We need a removable roof for a machine arm. It keeps fertiliser dust off a belt drive and guide rails, and one mechanic takes it off for service.

The arm's two side walls are 326 mm apart over their outer faces, and their top edges are straight and parallel. Measure along these edges from the root plate. The nose cover begins at 1,484 mm. Each wall has five M4 threads at 44.5, 394.5, 744.5, 1,094.5 and 1,444.5 mm, 14 mm below its edge. A bought bow handle, tapped M4 at 130 mm, is to be fitted. The arm shakes at each stop, but nobody stands on it. We build 120 machines a year.

A shallow channel that drops over both walls sheds dust and needs no seal along them. I laser-cut it from 1.5 mm DC01 sheet, fold two skirts and paint it. At about 6.5 kg one person can lift it.

The channel is 331 mm wide outside, so its inside is 328 mm, which gives 1 mm at each wall; the screws draw the skirts in. An inside of 326 mm, the same as over the walls, would leave no play for paint or folding tolerance, and the roof could jam or not go on at all. The skirts are 25 mm deep. The fold has a 1.5 mm inside radius that would ride on the walls' sharp edges, so I set the screw holes for a roof that sits 1.5 mm above them.

The holes are 5 mm for M4 screws, five in each skirt. The extra millimetre takes up the folding tolerance over a long part.

The length is 1,477 mm, which starts 6 mm from the root plate and ends about 1 mm short of the nose cover. The 6 mm slot across the root would be open to falling dust, so a self-adhesive foam strip closes it. The strip is 8 mm thick, 10 mm high and 326 mm long, so the skirts pass its ends. It is stuck across the root plate, just above the walls' edges, and the roof's end squeezes it by 2 mm. The mechanic sets that end down first, pressed against the foam, and then lowers the other. Two 4.5 mm holes take the handle crosswise, 1,250 mm from the root.

The model, in build123d:

```python
"""Arm cover. Upside down: the roof lies on z = 0, x runs toward the nose from the cover's middle, 744.5 mm from the root plate."""

from collections import namedtuple
from build123d import *

X, Y, Z = Vector(1, 0, 0), Vector(0, 1, 0), Vector(0, 0, 1)
SIDES = (-1, 1)
CLEAR = {3: 3.4, 4: 4.5, 5: 5.5, 6: 6.6, 8: 9, 10: 11, 14: 15.5, 16: 17, 20: 21}
ARM_W = 326
COVER_T, COVER_SKIRT, COVER_L, COVER_SCREW_PITCH, COVER_SCREW_DROP = 1.5, 25, 1477, 350, 14
HANDLE_W = 130
HANDLE_AT = 1250


def at(x, y, z, up=Z, along=None):
    """A place: the piece's z points along up, its x along along."""
    return Location(Plane((x, y, z), x_dir=(Y if abs(up.X) > 0.9 else X) if along is None else along, z_dir=up))


def row(pitch, count):
    return [(k - (count - 1) / 2) * pitch for k in range(count)]


Fold = namedtuple("Fold", "t radii points")  # sheet thickness, inside radius at each corner, (y, z) corners of the sheet's middle line


def folded(fold):
    """The section of a folded sheet."""
    points = [Vector(*p) for p in fold.points]
    ways = [(b - a).normalized() for a, b in zip(points, points[1:])]
    lefts = [Vector(-w.Y, w.X) for w in ways]
    mitres = [lefts[0], *((a + b) / (1 + a.dot(b)) for a, b in zip(lefts, lefts[1:])), lefts[-1]]
    faces = {s: [p + m * (s * fold.t / 2) for p, m in zip(points, mitres)] for s in SIDES}
    with BuildSketch() as section:
        Polygon(*faces[-1], *faces[1][::-1], align=None)
        for k, radius in enumerate(fold.radii, 1):
            inner = 1 if ways[k - 1].cross(ways[k]).Z > 0 else -1
            for s in SIDES:
                fillet(section.vertices().sort_by_distance(faces[s][k])[0], radius + fold.t * (s != inner))
    return section.sketch


def channel(width, depth, t):
    """A U whose back lies on z = 0."""
    return Fold(t, (t, t), [(-(width - t) / 2, depth), (-(width - t) / 2, t / 2), ((width - t) / 2, t / 2), ((width - t) / 2, depth)])


COVER_SCREWS = row(COVER_SCREW_PITCH, 5)
COVER_MID = COVER_L / 2 + 6  # along the roof from the root; a foam strip on the root plate fills the 6 mm
COVER_PLAY = 1  # at each wall, for paint and folding tolerance
COVER_FOLD = channel(ARM_W + 2 * (COVER_PLAY + COVER_T), COVER_SKIRT, COVER_T)
COVER_LIFT = 1.5  # the cover's inside radius clears the sides' edges

with BuildPart() as cover:
    with BuildSketch(Plane.YZ):
        add(folded(COVER_FOLD))
    extrude(amount=COVER_L / 2, both=True)
    with Locations(*[at(x, 0, COVER_T + COVER_LIFT + COVER_SCREW_DROP, Y) for x in COVER_SCREWS]):
        Hole(2.5)
    with Locations(*[(HANDLE_AT - COVER_MID, s * HANDLE_W / 2) for s in SIDES]):
        Hole(CLEAR[4] / 2)

result = cover.part
```
